When a motor's holding brake is applied, six springs push this plate 0.2 mm forward against a friction disc with 1,370 N; when the coil is live, the magnet pulls it back, and 4,000 are needed a year. Taking its front face and axis as datum, the disc touches it out to 94 mm diameter; a toothed hub, 51 mm across, turns inside the disc and stands 2.2 mm past that face, followed by a shaft ring 39 mm across; behind lies the magnet, with poles from 42 to 70 and from 94 to 115 mm and 10 mm springs on a 28 mm radius. Three fixed 9 mm posts at 52.5 mm radius, at 90°, 210° and 330°, must stop it from turning under 15 Nm with little play, and nearby leads limit it to 120 mm.

The plate carries flux from pole to pole, so it is mild steel. The flat outline is laser-cut, recess and notches are milled, and both faces are ground, since 0.01 mm of thickness counts in a 0.2 mm gap.

It is 115 mm across to cover the outer pole and 6 mm thick. The full thickness remains from 53 mm diameter outward, where the flux crosses over the coil.

A recess 53 mm across and 3 mm deep in the front face clears the turning hub by 1 mm all round and 0.8 mm at its end. The disc can then use the hub's full teeth. The 42 mm bore clears the shaft ring.

Three round-ended notches, 9.15 mm wide, slide on the posts. 15 Nm at 52.5 mm is 95 N on each. Their 0.15 mm of play lets the plate move freely and costs 10 minutes of arc.

The part in FreeCAD (millimetres):

```python
"""Armature."""

import math

import FreeCAD as App
import Part
from FreeCAD import Vector

BRAKE_D = 115
BRAKE_BORE = 42
BRAKE_SCREW_R = 52.5
SPACER_START = 90
ARMATURE_T = 6
SPACER_D = 9
SPACER_PLAY = 0.15
HUB_RECESS_D = 53
HUB_RECESS_DEPTH = 3


def armature_blank(notch):
    axis = Vector(0, 0, 1)
    r = notch / 2
    inner = BRAKE_SCREW_R
    outer = BRAKE_SCREW_R + notch

    # The seam of the disc lies in the first notch
    blank = Part.makeCylinder(BRAKE_D / 2, ARMATURE_T)
    blank.rotate(Vector(0, 0, 0), axis, SPACER_START)

    # Round-bottomed notch, open to the rim
    arc = Part.Arc(Vector(inner, r, 0), Vector(inner - r, 0, 0), Vector(inner, -r, 0)).toShape()
    sides = Part.makePolygon([
        Vector(inner, -r, 0),
        Vector(outer, -r, 0),
        Vector(outer, r, 0),
        Vector(inner, r, 0),
    ])
    slot = Part.Face(Part.Wire([arc] + sides.Edges)).extrude(Vector(0, 0, ARMATURE_T))
    for i in range(3):
        blank = blank.cut(slot.rotated(Vector(0, 0, 0), axis, SPACER_START + i * 120))

    # Upright edges where the notches meet the rim
    corners = [
        e for e in blank.Edges
        if e.BoundBox.ZLength > ARMATURE_T / 2
        and all(abs(math.hypot(v.X, v.Y) - BRAKE_D / 2) < 1e-4 for v in e.Vertexes)
    ]
    blank = blank.makeFillet(1, corners)

    return blank.cut(Part.makeCylinder(BRAKE_BORE / 2, ARMATURE_T))


armature = armature_blank(SPACER_D + SPACER_PLAY)
armature = armature.cut(Part.makeCylinder(HUB_RECESS_D / 2, HUB_RECESS_DEPTH))

result = armature
Part.show(result)
```
